- Carries the nine-pin D-sub socket for a linear stage's limit switches, at one end of the base.
- Datum: x = 0 at the base's end, positive inward; y outward from its side; z = 0 at a side groove that takes M3 square nuts.
- The socket faces −x. Its flange is 30.8 × 12.5 mm, with the long side across the stage. It needs a D-shaped opening of 20.5 × 11.4 mm and two 3.2 mm holes 25 mm apart. Its shell stands 7 mm proud.
- Nothing may pass x −15, y 45 or the mounting surface at z −32.5.
- Cables reach the socket's back from +x.
- Plugging in pushes with 50 N along x.
- 400 a year.

The socket faces along the stage while the groove is in its side, so the sheet has to turn a corner. Three bends in 1.9 mm 304 stainless, cut by laser, do this in one piece.

A foot with two M3 holes, 11 mm apart, lies on the base. From it a deck runs out to y 39 at z −7.5. At the deck's end a wall 30.8 mm wide folds down and carries the socket, centred on y 19.5 and z −20. It stands 3 mm beyond the base's end, so the socket's shell ends at x −10. The third fold is an outer flap beside the socket's back. Both walls stop at z −30, 2.5 mm above the mounting surface.

The plug's push acts 19.5 mm out from the base and tries to lever the foot off. The farther screw, 14.5 mm from the foot's edge, takes at most 50 × 19.5/14.5 = 67 N.

The part in build123d (millimetres):

```python
"""Limit holder. z = 0 is the side groove, as in the brief.

x = 0 is the foot's middle, 11 inward of the base's end. y = 0 is the base's side, and outward is -y here.
"""

import math
from build123d import *

CLEAR = {3: 3.4, 4: 4.5, 5: 5.5, 6: 6.5, 8: 9}
SHEET = 1.52
MID_SHEET = 1.9
CORNER_R = 1.5
LIMIT_L = 18
LIMIT_OUT = 39
LIMIT_TOP = 4.5
LIMIT_DECK = -7.5
LIMIT_FOOT = -30
LIMIT_SCREW_SPAN, LIMIT_SOCKET_Z = 11, -20
WALL_OUT = 5  # how far a wall that is folded down at a deck's end stands beyond it
DSUB_L = 30.8
DSUB_SPAN = 25
DSUB_CUT = (20.5, 11.4)
DSUB_R = 3
DSUB_ANGLE = 80
POST_HOLE = 3.2
AHEAD = (1, 0, 0)
BACK = (-1, 0, 0)
FAR = (0, 1, 0)


def row(pitch, count):
    return [(i - (count - 1) / 2) * pitch for i in range(count)]


def pair(span):
    return row(span, 2)


def grid(xs, ys):
    return [(x, y) for x in xs for y in ys]


def aim(point, way):
    """A place whose z points along way, with its x level."""
    return Plane(point, x_dir=FAR if way[0] else AHEAD, z_dir=way).location


def folded(points, length, thickness=SHEET, plane=Plane.YZ, free_ends=(0, -1)):
    """Sheet bent along the middle line through points, centred on the plane, with the corners of its free ends rounded."""
    with BuildPart() as sheet:
        with BuildSketch(plane):
            with BuildLine():
                FilletPolyline(*points, radius=1.5 * thickness)
            trace(line_width=thickness)
        extrude(amount=length / 2, both=True)
        corners = [plane.from_local_coords((*points[end], side)) for end in free_ends for side in pair(length)]
        fillet([min(sheet.edges(), key=lambda edge: (edge.center() - corner).length) for corner in corners], CORNER_R)
    return sheet.part


def d_outline(width, height):
    """A D of that overall size."""
    with BuildSketch() as shape:
        Trapezoid(width + 2 * DSUB_R * (1 / math.tan(math.radians(DSUB_ANGLE / 2)) - 1), height, DSUB_ANGLE)
        fillet(shape.vertices(), DSUB_R)
    return shape.sketch


def dsub_cut_out():
    with BuildSketch() as cut:
        add(d_outline(*DSUB_CUT))
        with Locations(*grid(pair(DSUB_SPAN), [0])):
            Circle(POST_HOLE / 2)
    return cut.sketch


m, front = MID_SHEET / 2, -LIMIT_L / 2 - WALL_OUT
with BuildPart() as part:
    add(folded([(-m, LIMIT_TOP), (-m, LIMIT_DECK), (m - LIMIT_OUT, LIMIT_DECK), (m - LIMIT_OUT, LIMIT_FOOT)], LIMIT_L, MID_SHEET))
    add(folded([(0, LIMIT_DECK), (front + m, LIMIT_DECK), (front + m, LIMIT_FOOT)], DSUB_L, MID_SHEET, Plane.XZ.offset(LIMIT_OUT / 2), free_ends=[-1]))
    with BuildSketch(Plane(aim((front, -LIMIT_OUT / 2, LIMIT_SOCKET_Z), BACK))):
        add(dsub_cut_out())
    extrude(amount=-MID_SHEET, mode=Mode.SUBTRACT)
    with Locations(*[aim((x, 0, 0), FAR) for x in pair(LIMIT_SCREW_SPAN)]):
        Hole(CLEAR[3] / 2)

result = part.part
```
